Three servo motors drive a robot's wrist through a gear case, and this lid closes the case and carries them. Positions count from the line of the wrist shafts, on the case's flat end face. Two motors stand 120 mm from that line, 14° above the horizontal on either side, and the third stands 200 mm above it. Each has a 110 mm pilot, four M8 screws on a 145 mm circle, 12.5 kg of mass and a peak of 39 N m on a pinion of 40 mm pitch radius. An idler gear between the shaft line and the top motor turns on a 20 mm pin, 100 mm up. An M8 screw and a washer draw the pin's collar onto the lid from outside, since warm aluminium eases a press fit. The innermost shaft ends in a 20 x 42 x 12 ball bearing. The case's rim is 24 mm wide, 376 mm across, and reaches from 126 mm below the line to 276 mm above. A clamp for two cables stands on the lid's outside, on two M6 screws 48 mm apart, one above the other; seen from outside, its middle lies 152 mm to the left of the line and 75 mm below it. The case holds grease. Annual quantity: 300.

All the gear distances depend on this plate, so accuracy comes first. It is laser-cut from 20 mm aluminium 6061-T6, which keeps weight off the arm. The motor pilots, the bearing seat and the pin holes are then finished in one set-up.

The thickness comes from the threads: in aluminium the M8 motor screws get 16 mm, twice their diameter. The idler's pin carries about 2 x 39 / 0.04 = 1,950 N and is pressed into a reamed through hole.

The bearing seat is 0.02 mm over size, so the lid slides over the bearing when it is closed. A small relief behind it keeps the inner ring free.

Nine M8 screws with sunk heads hold the lid to the rim. Two 8 mm pins, 270 mm apart, put it back in the same place after service. One is round and the other a diamond pin, which takes up errors of their distance and the lid's growth when warm. Two M6 threads let grease in and out.

The model, in OpenSCAD:

```openscad
/* Gear case lid, seen from outside: x to the right, y up. The line of the wrist shafts is at (0, 280); z = 0 lies on the case, and the motors stand on z = 20. */

$fn = 96;
eps = 0.01;

function about_y(half) = concat(half, [
    for (i = [len(half) - 1 : -1 : 0])
        if (half[i][0] != 0)
            [for (k = [0 : len(half[i]) - 1]) k == 0 ? -half[i][0] : half[i][k]]
]);

ELBOW_RISE = 280;
PILOT = 0.12;  // play of a motor's pilot in its bore
SNUG = 0.01;  // half the play of the bearing in its seat
LEAD_ANGLE = 30;
PILOT_LEAD = 1;
LEAD_SLOPE = tan(LEAD_ANGLE);
CLEARANCE = 9;  // M8
HEAD = 13;  // M8, ISO 4762
BEARING = [20, 42, 12];  // 6004
PORT = 6;
DOWEL = [8, 20];
MOTOR_PILOT = 110;
MOTOR_CIRCLE = 145;
MOTOR_SCREW = 8;
CASE_END = about_y([[0, 194, 40], [148, 200, 40], [148, 342, 40], [115, 440, -40], [36, 516, 40]]);  // x, y, r; hollow where r < 0
LID = 20;
LID_DOWELS = [[135, 173], [-135, 173]];
LID_BOLTS = about_y([[62, 169], [176, 225], [148, 370], [66, 422], [0, 546]]);
LID_BOLT_SUNK = 9;
SIDE_MOTOR_OUT = 120;
SIDE_MOTOR_ANGLE = 14;
TOP_MOTOR_UP = 200;
IDLER_UP = 100;
IDLER_BORE = 20;
CLAMP_SCREW = 6;
CLAMP_TAP_DEPTH = 14;
CLAMP_BOLTS = [[-24, 0], [24, 0]];
LEAD_CLAMP_AT = [-152, 205];

SIDE_MOTOR = [SIDE_MOTOR_OUT * cos(SIDE_MOTOR_ANGLE), ELBOW_RISE + SIDE_MOTOR_OUT * sin(SIDE_MOTOR_ANGLE)];
LID_MOTORS = [[-SIDE_MOTOR[0], SIDE_MOTOR[1]], SIDE_MOTOR, [0, ELBOW_RISE + TOP_MOTOR_UP]];  // left, right, top
LID_PORTS = [[0, 335], [0, 186]];
LID_SEAT = [[BEARING[1] + 2 * SNUG, BEARING[2]], [35, BEARING[2] + 1]];  // diameter, depth

function turn(a) = ((a % 360) + 360) % 360;

// Direction of the normal where the belt leaves circle a for circle b
function span(a, b) =
    atan2(b[1] - a[1], b[0] - a[0])
    - acos((a[2] - b[2]) / norm([b[0] - a[0], b[1] - a[1]]));

// Points of a belt laid anticlockwise round circles (x, y, r)
function belt(circles) =
    let (n = len(circles))
    [
        for (i = [0 : n - 1])
            let (
                c = circles[i],
                come = span(circles[(i + n - 1) % n], c),
                go = span(c, circles[(i + 1) % n]),
                wrap = turn(go - come) - (c[2] < 0 ? 360 : 0),
                steps = max(2, ceil(abs(wrap) * $fn / 360))
            )
            for (k = [0 : steps])
                let (a = come + k * wrap / steps)
                [c[0] + c[2] * cos(a), c[1] + c[2] * sin(a)]
    ];

module rod(d, z0, z1) {
    translate([0, 0, z0])
        cylinder(h = z1 - z0, d = d);
}

module through(d) {
    rod(d, -eps, LID + eps);
}

module at(points) {
    for (p = points)
        translate([p[0], p[1], 0])
            children();
}

// The chamfer of a bore that opens in z = 0
module lead_in(d, depth = PILOT_LEAD) {
    translate([0, 0, -depth - 1])
        cylinder(h = depth + 1 + eps, r1 = d / 2 - LEAD_SLOPE, r2 = d / 2 + (depth + eps) * LEAD_SLOPE);
}

module motor_holes() {
    through(MOTOR_PILOT + PILOT);
    translate([0, 0, LID])
        lead_in(MOTOR_PILOT + PILOT);
    for (a = [45 : 90 : 315])
        rotate(a)
            translate([MOTOR_CIRCLE / 2, 0, 0])
                through(MOTOR_SCREW);
}

module bearing_seat() {
    for (s = LID_SEAT)
        rod(s[0], -eps, s[1]);
    mirror([0, 0, 1])
        lead_in(LID_SEAT[0][0]);
}

// Clearance hole with its counterbore
module lid_bolt_hole() {
    through(CLEARANCE);
    rod(HEAD + 1.5, LID - LID_BOLT_SUNK, LID + eps);
}

difference() {
    linear_extrude(height = LID)
        polygon(belt(CASE_END));

    at(LID_MOTORS) motor_holes();
    translate([0, ELBOW_RISE, 0]) bearing_seat();
    at(LID_BOLTS) lid_bolt_hole();
    at(LID_PORTS) through(PORT);
    translate(LEAD_CLAMP_AT)
        rotate(90)
            at(CLAMP_BOLTS) rod(CLAMP_SCREW, LID - CLAMP_TAP_DEPTH, LID + eps);
    at(LID_DOWELS) rod(DOWEL[0], -eps, DOWEL[1] / 2 + 2);
    translate([0, ELBOW_RISE + IDLER_UP, 0]) through(IDLER_BORE);
}
```
